- Holds down the barrel of an angled cable socket on a motor whose cables get pulled.
- Datum: the flat seat under the socket, on the barrel's centreline.
- Barrel: six-sided, 24 mm across flats and 27 mm across its rounded corners, with one flat on top and one underneath; its axis 12.5 mm above the seat.
- Two tapped M4 holes in the seat, 22.5 mm to each side of the centreline; pan heads 8 mm across.
- The socket's own flange begins 8.5 mm ahead of these holes.
- A 100 N pull at the plug lifts the barrel here with 450 N.
- Must leave no rattle.
- Outdoors transport, hosing down; knocks.
- 1,500 a year.

The job is a saddle with two feet, so a flat strip is laser cut and formed over a mandrel, with no press tool to pay for. Stainless 304 needs no paint, which the barrel would rub off.

The strip is 16 mm wide, which stays 0.5 mm clear of the socket's flange, and 2 mm thick. Each foot takes 225 N at 8 mm from its screw: up to 1,800 N mm. On the 11.5 mm of width left beside the hole, a section of 7.7 mm³, that is about 235 MPa. The steel yields at 210 MPa, so a full tug may set the feet and has to be tested.

The saddle is a half round of 13.5 mm radius, which bears on the barrel's rounded corners and stays clear of its flats. Its centre lies 12 mm above the feet, while the barrel's axis is 12.5 mm above the seat. The feet therefore start 0.5 mm clear, and the screws draw the strap tight, which may set the feet slightly. The inside bends have a 2 mm radius, and the feet's corners are rounded so they don't catch hands.

The part in CadQuery (millimetres):

```python
"""Socket strap. A saddle over the feedback socket; its feet lie on Z = 0 and reach along X."""

import cadquery as cq

CLEARANCE = {3: 3.4, 4: 4.5, 5: 5.5, 8: 9}
SIGNAL_H = 12.5
SIGNAL_D = 27
PAD_SCREW_Y = 22.5
STRAP_W = 16
STRAP_T = 2
STRAP_L = 60
STRAP_BEND = 2
STRAP_TIP = 6
STRAP_GAP = 0.5  # under its feet, so that the screws draw it onto the socket
SADDLE_H = SIGNAL_H - STRAP_GAP

inner, outer = SIGNAL_D / 2, SIGNAL_D / 2 + STRAP_T
foot, turn = outer + STRAP_BEND, STRAP_BEND + STRAP_T  # where the bend meets the foot, and its height

strap = (
    cq.Workplane("XZ")
    .moveTo(STRAP_L / 2, 0)
    .lineTo(STRAP_L / 2, STRAP_T)
    .lineTo(foot, STRAP_T)
    .tangentArcPoint((outer, turn), relative=False)
    .lineTo(outer, SADDLE_H)
    .threePointArc((0, SADDLE_H + outer), (-outer, SADDLE_H))
    .lineTo(-outer, turn)
    .tangentArcPoint((-foot, STRAP_T), relative=False)
    .lineTo(-STRAP_L / 2, STRAP_T)
    .lineTo(-STRAP_L / 2, 0)
    .lineTo(-foot, 0)
    .tangentArcPoint((-inner, turn), relative=False)
    .lineTo(-inner, SADDLE_H)
    .threePointArc((0, SADDLE_H + inner), (inner, SADDLE_H))
    .lineTo(inner, turn)
    .tangentArcPoint((foot, 0), relative=False)
    .close()
    .extrude(STRAP_W / 2, both=True)
    .faces("<X or >X")
    .edges("|Z")
    .fillet(STRAP_TIP)
)

holes = (
    cq.Workplane("XY")
    .pushPoints([(-PAD_SCREW_Y, 0), (PAD_SCREW_Y, 0)])
    .circle(CLEARANCE[4] / 2)
    .extrude(2 * STRAP_T, both=True)
)

result = strap.cut(holes)
```
